The electrics cabinet of our laser cutter has a wide, low door that is hinged along its foot and drops forward by 80°. Open, it lies almost flat and hangs on two stays near its ends. Please design a stiffener that keeps the sheet between them from sagging noticeably.

The door is 1,676 x 616 mm, of 1.5 mm sheet steel. With its acrylic band it weighs about 14 kg. The stays are upright steel plates on its inner face, with 1,528 mm clear between them. The stiffener lies across the door, its middle 330 mm above the hinge axis. There the inner face is flat and free for 100 mm above and below. With the door shut, a wiring duct begins 120 mm behind the sheet.

Nothing may show on the door's painted front except the faint marks of joining. The cabinet is dry inside. 200 a year.

A thin sheet gains most from depth, so I fold the rib to a hat section that forms a closed box with the door. It is laser cut from 1.5 mm DC01, the door's own thickness, which suits spot welding. It is powder coated with the door.

The hat is 63 mm wide and 21.5 mm deep outside. Flanges bring it to 90 mm and give the spot welds a flat seat. At 1,525 mm long it fits between the stays with 1.5 mm at each end.

Together with the 90 mm of door sheet that closes it, its second moment of area is about 30,000 mm⁴. If it carries door, band and itself alone, 162 N, the middle sags 5 × 162 × 1,528³/(384 × 210,000 × 30,000) = 1.2 mm. That can't be noticed over 1.5 m.

It takes up less than a fifth of the depth in front of the wiring duct.

CAD program (CadQuery, mm):

```python
"""Door rib."""

import cadquery as cq

SKIN = 1.5
BEND_R = 2
DOOR_RIB = (1525, 60, 20)
RIB_FLANGE = 15

long, wide, high = DOOR_RIB
half = [
    (wide / 2 + RIB_FLANGE, 0),
    (wide / 2, 0),
    (wide / 2, high),
]
upper = [
    (wide / 2 + RIB_FLANGE, SKIN),
    (wide / 2 + SKIN, SKIN),
    (wide / 2 + SKIN, high + SKIN),
]
outline = [(-u, v) for u, v in half] + half[::-1] + upper + [(-u, v) for u, v in upper[::-1]]

rib = cq.Workplane("YZ").workplane(offset=-long / 2).polyline(outline).close().extrude(long)


def bend_edges(body):
    """The lengthwise edges, without those at the free ends of the flanges."""
    return body.edges("|X").filter(lambda e: abs(e.Center().y) < (wide + RIB_FLANGE) / 2)


# Inside of the bends
rib = bend_edges(rib).filter(lambda e: SKIN / 2 < e.Center().z < high + SKIN / 2).fillet(BEND_R)

# Outside of the bends
rib = bend_edges(rib).filter(
    lambda e: e.Center().z < SKIN / 2 or e.Center().z > high + SKIN / 2
).fillet(BEND_R + SKIN)

result = rib
```
